This is one sheet of the stator in a single-phase fan motor. The datum is the bore's centre, with one tooth along +x.

The stack slides onto a 9.96 mm tube and is 12.95 mm long, made of 37 sheets; that makes 18.5 million sheets a year. A four-pole magnet ring, 26.7 mm inside, turns round it clockwise, seen from above (+z), at 17,500 rpm, with an estimated 92 µWb a pole. Keep at least 0.3 mm of air gap. The rotor must not park at a dead point, and must always start clockwise.

There are four coils, each 11 turns of 0.63 mm wire, wound in place over 0.8 mm slot liners. The sheets must leave their tool as one firm stack, and the winder must be able to tell which way up it is.

The field reverses at 17,500 / 60 x 2 = 583 Hz, so the sheet is 0.35 mm coated electrical steel M270-35A, stamped in a progressive die.

Four teeth 4.5 mm wide carry 92 µWb / (4.5 x 12.95 mm²) = 1.6 T. The 2.2 mm yoke takes half the flux each way, at about the same density. Slot mouths 2.2 mm wide let the winding needle through.

The outline is four arcs of 12.8 mm radius, each set 0.3 mm off centre. The gap closes clockwise from about 0.74 to 0.36 mm, which draws the resting rotor past the dead point.

Four 1 mm pegs, 0.2 mm high, press into the next sheet with 0.02 mm of grip. They sit at the tooth roots, away from the narrow yoke between teeth. With pegs on every sheet, each stack would also lock to the one before it in the die. So in one sheet of every 37, the end one whose pegs would stand out of the stack, the die punches the pegs right out and leaves four 1 mm holes, which its neighbour's pegs grip as they do the pits. The program builds this sheet as `end_sheet`, and the other 36 as `lamination`, its result. A 0.8 mm notch in the bore, 10° from a tooth, shows the stack's hand.

CAD program (CadQuery, mm):

```python
"""Lamination."""

from math import cos, radians, sin
import cadquery as cq

SHEET = 0.35
PEG_R, PEG_D, PEG_H, PEG_PRESS = 6.6, 1, 0.2, 0.02  # interlocks: the die presses each sheet's pegs into the pits of the next
MARK_ANGLE, MARK_D = 10, 0.8  # a notch in the bore shows which way up the stack is: upside down on the winder's mandrel, its teeth stand 20° out of line
TEETH, STATOR_D, STATOR_BORE, YOKE_R, SHOE_R, TOOTH_W, MOUTH_W, SLOT_R = 4, 25.6, 10, 7.2, 11.5, 4.5, 2.2, 0.3
SHOE_OFFSET = 0.3  # the air gap narrows clockwise, so the rotor parks past dead centre and starts that way
BETWEEN_TEETH = 180 / TEETH


def polar(r, angle):
    return r * cos(radians(angle)), r * sin(radians(angle))


def slots():
    """The four winding slots."""
    ring = cq.Workplane("XY").circle(SHOE_R).circle(YOKE_R).extrude(SHEET)
    return (
        ring.cut(cq.Workplane("XY").rect(STATOR_D, TOOTH_W).extrude(SHEET))
        .cut(cq.Workplane("XY").rect(TOOTH_W, STATOR_D).extrude(SHEET))
        .edges("|Z")
        .fillet(SLOT_R)
    )


def slot_mouths():
    return (
        cq.Workplane("XY")
        .polarArray(SHOE_R + 0.5, BETWEEN_TEETH, 360, TEETH)
        .rect(4, MOUTH_W)
        .extrude(SHEET)
    )


def shoes():
    """The stator's outline: four quadrants, each a little off centre."""
    quadrant = (
        cq.Workplane("XY")
        .rect(STATOR_D, STATOR_D, centered=False)
        .extrude(SHEET)
        .rotate((0, 0, 0), (0, 0, 1), -BETWEEN_TEETH)
    )
    shoe = (
        cq.Workplane("XY")
        .center(0, -SHOE_OFFSET)
        .circle(STATOR_D / 2)
        .extrude(SHEET)
        .intersect(quadrant)
    )
    outline = shoe
    for i in range(1, TEETH):
        outline = outline.union(shoe.rotate((0, 0, 0), (0, 0, 1), i * 360 / TEETH))
    return outline


def pegs(diameter, height):
    return (
        cq.Workplane("XY")
        .polarArray(PEG_R, 0, 360, TEETH)
        .circle(diameter / 2)
        .extrude(height)
    )


bore = cq.Workplane("XY").circle(STATOR_BORE / 2).extrude(SHEET)
mark = (
    cq.Workplane("XY")
    .center(*polar(STATOR_BORE / 2, MARK_ANGLE))
    .circle(MARK_D / 2)
    .extrude(SHEET)
)

blank = (
    shoes()
    .cut(slots())
    .cut(slot_mouths())
    .cut(bore)
    .cut(mark)
)
lamination = (
    blank
    .union(pegs(PEG_D + PEG_PRESS, SHEET + PEG_H))
    .cut(pegs(PEG_D, PEG_H))
)
end_sheet = blank.cut(pegs(PEG_D, SHEET))  # one in every 37: holes for pegs, so that the stacks part in the die

result = lamination
```
